In an 8.4 g toy quadcopter, one part has to carry the electronics and reach the motors. With the origin at the aircraft's centre, four motors 4 mm across stand on a 16 mm radius at 45° to the axes. A plastic shell closes on this part from each side. The lower shell grips the motors in its legs, and the upper shell's collars steady them with 0.1 mm play. Each motor's leads are soldered under the part, 12.1 mm out towards the motor. The lower shell's sprung hooks pass up outside each motor, 3.06 mm from its axis. A slide switch under the part has two 0.75 mm pegs at (-6, ±1.5) and a body edge at x -7.3; its lever must stick out to x -8.8. A charge socket has its mouth at x 7.5. The radio's chip aerial needs a place clear of the motors, between two arms. Mass matters above all. 300,000 a year.

The lower shell is the frame and holds the motors, so the circuit board only has to reach their leads and fit round them. It is an X of 0.8 mm FR-4, etched in four layers and routed to shape.

Each arm narrows to about 5.3 mm and ends in a ring round a 4.15 mm hole, which gives the motor 0.15 mm play. That is more than the collars leave, so the shells locate the motors, and the motors locate the board. The ring's centre is set 0.42 mm inward of the motor's axis. Its outer edge then lies 2.98 mm from that axis, so the hooks pass it at 3.06 mm. The price is a ring only 0.9 mm wide at the tip, against 1.3 mm at the sides. The gap to the hooks is just 0.08 mm, and it can vanish: the board can shift 0.075 mm on the motors, and a routed edge is good to about 0.1 mm. A hook that touches the edge springs past it, as it has to give 0.34 mm for the upper shell's rim anyway.

Hollow flanks between the arms save mass. Two straight edges at x ±7.85 give the switch and socket full support, and the lever still stands out 0.95 mm for a fingernail. Two 0.9 mm holes locate the switch's pegs. A tab 3.7 mm wide runs out to y 13 and carries the aerial midway between two motors.

The model, in OpenSCAD:

```openscad
// Flight board.

$fn = 96;

eps = 0.01;
SIDES = [-1, 1];
ARM = 16;  // rotor axis from the middle
ARMS = [-135, -45, 45, 135];
WAIST = 7.1;
WAIST_R = 12;
ARM_ROOT = 9.2;
ARM_ROOT_R = 5;
ARM_NECK = 2.5;
ARM_CUFF = 3.2;
POD_R = 3.4;
DECK_T = 0.8;
AERIAL_W = 3.7;
AERIAL_TIP = 13;
AERIAL_TIP_R = 0.6;
AERIAL_ROOT_R = 0.5;
RING_SHIFT = 0.42;
DECK_EDGE = 7.85;  // straight edges at the switch and the socket
MOTOR_D = 4;
MOTOR_PLAY = 0.15;
MICRO_X = -6;
MICRO_Y = 1.5;
PEG_HOLE = 0.9;
PLUG_ROOM_W = 8;

function xy(c) = [c[0], c[1]];
function unit(v) = v / norm(v);

// The points that round one corner, p = [x, y, radius], between its neighbours.
function corner_arc(before, p, after) =
    let (
        a = unit(xy(p) - xy(before)),
        b = unit(xy(after) - xy(p)),
        r = p[2],
        turn = atan2(a[0] * b[1] - a[1] * b[0], a * b),
        side = sign(turn),
        heading = atan2(a[1], a[0]),
        centre = xy(p) - a * r * tan(abs(turn) / 2) + side * r * [-a[1], a[0]],
        n = max(4, ceil($fn * abs(turn) / 360))
    )
    r == 0 ? [xy(p)] : [
        for (i = [0 : n])
            let (h = heading + turn * i / n)
            centre + side * r * [sin(h), -cos(h)]
    ];

// A polygon of anticlockwise corners [x, y, radius].
module outline(corners) {
    n = len(corners);
    polygon([
        for (i = [0 : n - 1])
            each corner_arc(corners[(i + n - 1) % n], corners[i], corners[(i + 1) % n])
    ]);
}

function on_arm(u, v, arm, r = 0) =
    [u * cos(arm) - v * sin(arm), u * sin(arm) + v * cos(arm), r];

// The board's X, out to just short of the rotor axes.
module cross_outline() {
    outline([
        for (arm = ARMS) each [
            on_arm(ARM_ROOT, -ARM_NECK, arm, ARM_ROOT_R),
            on_arm(ARM - 0.4, -ARM_CUFF, arm),
            on_arm(ARM - 0.4, ARM_CUFF, arm),
            on_arm(ARM_ROOT, ARM_NECK, arm, ARM_ROOT_R),
            on_arm(WAIST, 0, arm + 45, WAIST_R)
        ]
    ]);
}

module aerial_outline() {
    offset(r = AERIAL_TIP_R)
        translate([-AERIAL_W / 2 + AERIAL_TIP_R, AERIAL_TIP_R])
            square([AERIAL_W - 2 * AERIAL_TIP_R, AERIAL_TIP - 2 * AERIAL_TIP_R]);
}

// The aerial's root, with its inner corners filleted into the waist.
module aerial_root() {
    intersection() {
        offset(r = -AERIAL_ROOT_R) offset(delta = AERIAL_ROOT_R) {
            cross_outline();
            aerial_outline();
        }
        translate([-AERIAL_W / 2 - 2 * AERIAL_ROOT_R, WAIST - 1])
            square([AERIAL_W + 4 * AERIAL_ROOT_R, 3]);
    }
}

module flight_board_outline() {
    cross_outline();
    for (arm = ARMS)  // the rings stand back from the lower shell's hooks
        rotate(arm) translate([ARM - RING_SHIFT, 0]) circle(POD_R);
    aerial_outline();
    aerial_root();
    square([2 * DECK_EDGE, PLUG_ROOM_W], center = true);
}

module flight_board() {
    difference() {
        linear_extrude(DECK_T) flight_board_outline();
        for (arm = ARMS)
            rotate(arm) translate([ARM, 0, -eps])
                cylinder(d = MOTOR_D + MOTOR_PLAY, h = DECK_T + 2 * eps);
        for (s = SIDES)
            translate([MICRO_X, s * MICRO_Y, -eps])
                cylinder(d = PEG_HOLE, h = DECK_T + 2 * eps);
    }
}

flight_board();
```
